Needed: the second of four double gears in a small greased drive. It turns at about 1,760 rpm on a fixed 1 mm steel pin; z runs along the pin.

- Driven by: a pinion of module 0.3, 10 teeth, 20°, shift +0.45, 6.45 mm away, z = 0.3 to 1.7. Reduction 3.3:1.
- Drives: a wheel of module 0.3, 36 teeth, shift -0.45, 6.9 mm away, z = 1.7 to 3.8, through 10 teeth.
- Behind: a thrust pad 2.8 across at z = 0.3, on a floor at z = 0.1.
- In front: only a round post, 1.3 across at its end at z = 6.3, with its axis 1.45 mm to one side of the pin's. It must not touch the teeth.
- Torque at stall: 10.4 N mm.
- Life: 100,000 presses, indoors.
- Quantity: 100,000 a year.

With only 2.1 N on the wheel and 10.4 / 1.5 = 6.9 N on the pinion, plain acetal is strong enough. Injection moulding makes both sets of teeth in one shot, so they can't slip on each other.

The wheel has 33 teeth for 3.3:1 and is 1 mm thick, from z = 0.4 to 1.4. That leaves 0.3 mm to the plane of the next wheel. The two shifts in each mesh cancel.

The pinion runs on to z = 5.9, well past its mate, because the gear must reach the post that keeps it in place. It ends in a ring 2.3 mm across and 0.3 high. The ring is smaller than the tooth roots, so the post meets a smooth face and stays 0.3 mm clear of the teeth. End play is 0.1 mm at each end.

Three gate wells, 0.4 deep, lie in the wheel's back outside the thrust pad, and keep the scars off the frame's floor.

The model, in build123d:

```python
"""Second gear."""

import math
from build123d import *

STAGES = ((0.25, 10, 43), (0.3, 10, 33), (0.3, 10, 36), (0.4, 10, 27), (0.5, 10, 24))  # 331:1
PRESSURE_ANGLE, SHIFT, PINION_ADDENDUM, WHEEL_ADDENDUM = 20, 0.45, 0.85, 1.1  # the last three in modules
WHEEL_SHIFTS = (-SHIFT, -SHIFT, -SHIFT, -SHIFT, 0)  # in modules, one for each wheel in STAGES; the last has none
ROOT_GAP, THINNING = 0.25, 0.15  # in modules; the backlash comes off the pinions
WHEEL_Z = ((10.8, 12.2), (0.4, 1.4), (1.7, 3.8), (4.1, 7), (7.3, 12.3))  # back and front face of each wheel
SECOND_GEAR_END = 6.2  # the face that meets its keeper
PIN_D = 1
GEAR_PLAY = 0.05
END_PLAY = 0.1
GATES, GATE_R, WELL_D, WELL_H = 3, 3, 1.3, 0.4  # wells in each wheel's web that keep its gate scars below the face
KEEPER_RING_D = 2.3
KEEPER_RING_H = 0.3
LEAD_IN = 0.3
ON_BASE = (Align.CENTER, Align.CENTER, Align.MIN)


def polar(radius, degrees):
    return Vector(radius, 0).rotate(Axis.Z, degrees)


def involute(radians):
    return math.tan(radians) - radians


def tooth_angle(module, teeth, shift, radius):
    """Half of what an involute tooth spans at a radius, in degrees."""
    alpha = math.radians(PRESSURE_ANGLE)
    at = math.acos(min(module * teeth / 2 * math.cos(alpha) / radius, 1))
    half = (math.pi / 2 + 2 * shift * math.tan(alpha) - (THINNING if shift > 0 else 0)) / teeth
    return math.degrees(half + involute(alpha) - involute(at))


def tip_radius(module, teeth, shift):
    return module * (teeth / 2 + shift + (PINION_ADDENDUM if shift > 0 else WHEEL_ADDENDUM))


def root_radii(module, teeth, shift):
    """The floor of a tooth gap, and where its arc meets the flanks. A wheel's is a full round, tangent to them; a pinion's stays flatter, to pass the wheel's broad tips."""
    root = module * (teeth / 2 + shift - (WHEEL_ADDENDUM if shift > 0 else PINION_ADDENDUM))
    floor = root - ROOT_GAP * module
    if shift > 0:
        return floor, root
    for _ in range(10):
        lean = math.acos(min(module * teeth / 2 * math.cos(math.radians(PRESSURE_ANGLE)) / root, 1))
        half_gap = math.radians(180 / teeth - tooth_angle(module, teeth, shift, root))
        root = floor * math.cos(lean + half_gap) / (math.cos(lean) - math.sin(half_gap))
    return floor, root


def gear_outline(module, teeth, shift, z, kept=None, first=0):
    """Involute teeth with round roots at height z, the first at the angle given; a sector if only some are kept."""
    (floor, root), tip = root_radii(module, teeth, shift), tip_radius(module, teeth, shift)
    start = max(root, module * teeth / 2 * math.cos(math.radians(PRESSURE_ANGLE)))
    radii = [start + (tip - start) * k / 4 for k in range(5)]
    flank = [(r, tooth_angle(module, teeth, shift, r)) for r in radii]
    foot, land, pitch = flank[0][1], flank[-1][1], 360 / teeth
    with BuildLine() as tooth:
        for side in (-1, 1):
            Spline([polar(r, side * half) for r, half in flank])
            if start > root:
                Line(polar(root, side * foot), polar(start, side * foot))
        ThreePointArc(polar(tip, -land), polar(tip, 0), polar(tip, land))
    with BuildLine() as gap:
        ThreePointArc(polar(root, foot), polar(floor, pitch / 2), polar(root, pitch - foot))
    turns = [Rotation(0, 0, first + k * pitch) for k in range(kept or teeth)]
    with BuildSketch(Plane.XY.offset(z)) as outline:
        with BuildLine():
            add([turn * edge for turn in turns for edge in tooth.edges()])
            add([turn * gap.edge() for turn in (turns[:-1] if kept else turns)])
            if kept:
                Polyline(polar(root, first + (kept - 1) * pitch + foot), (0, 0), polar(root, first - foot))
        make_face()
    return outline.sketch


def pinion_outline(stage, z):
    module, pinion, _ = STAGES[stage]
    return gear_outline(module, pinion, SHIFT, z)


def wheel_outline(stage):
    module, _, wheel = STAGES[stage]
    return gear_outline(module, wheel, WHEEL_SHIFTS[stage], WHEEL_Z[stage][0])


def bore_for_pin(pin, back, front):
    radius = (pin + GEAR_PLAY) / 2
    with BuildPart() as bore:
        with Locations((0, 0, back)):
            Cylinder(radius, front - back, align=ON_BASE)
            Cone(radius + END_PLAY, radius, LEAD_IN, align=ON_BASE)
    return bore.part


def gate_wells(face, inward):
    """Wells in a wheel's face, outside the ring that takes its thrust; inward is the way along z into the wheel."""
    with BuildPart() as wells:
        with BuildSketch(Plane.XY.offset(face)):
            with PolarLocations(GATE_R, GATES):
                Circle(WELL_D / 2)
        extrude(amount=inward * WELL_H)
    return wells.part


stage = 1
pin = PIN_D
ring_top = SECOND_GEAR_END

(back, front), end = WHEEL_Z[stage], ring_top - KEEPER_RING_H if ring_top else WHEEL_Z[stage + 1][1]
with BuildPart() as gear:
    extrude(wheel_outline(stage), amount=front - back, dir=(0, 0, 1))
    extrude(pinion_outline(stage + 1, front), amount=end - front, dir=(0, 0, 1))
    if ring_top:
        with Locations((0, 0, end)):
            Cylinder(KEEPER_RING_D / 2, KEEPER_RING_H, align=ON_BASE)
    add(gate_wells(back, 1), mode=Mode.SUBTRACT)
    add(bore_for_pin(pin, back, ring_top or end), mode=Mode.SUBTRACT)

result = gear.part
```
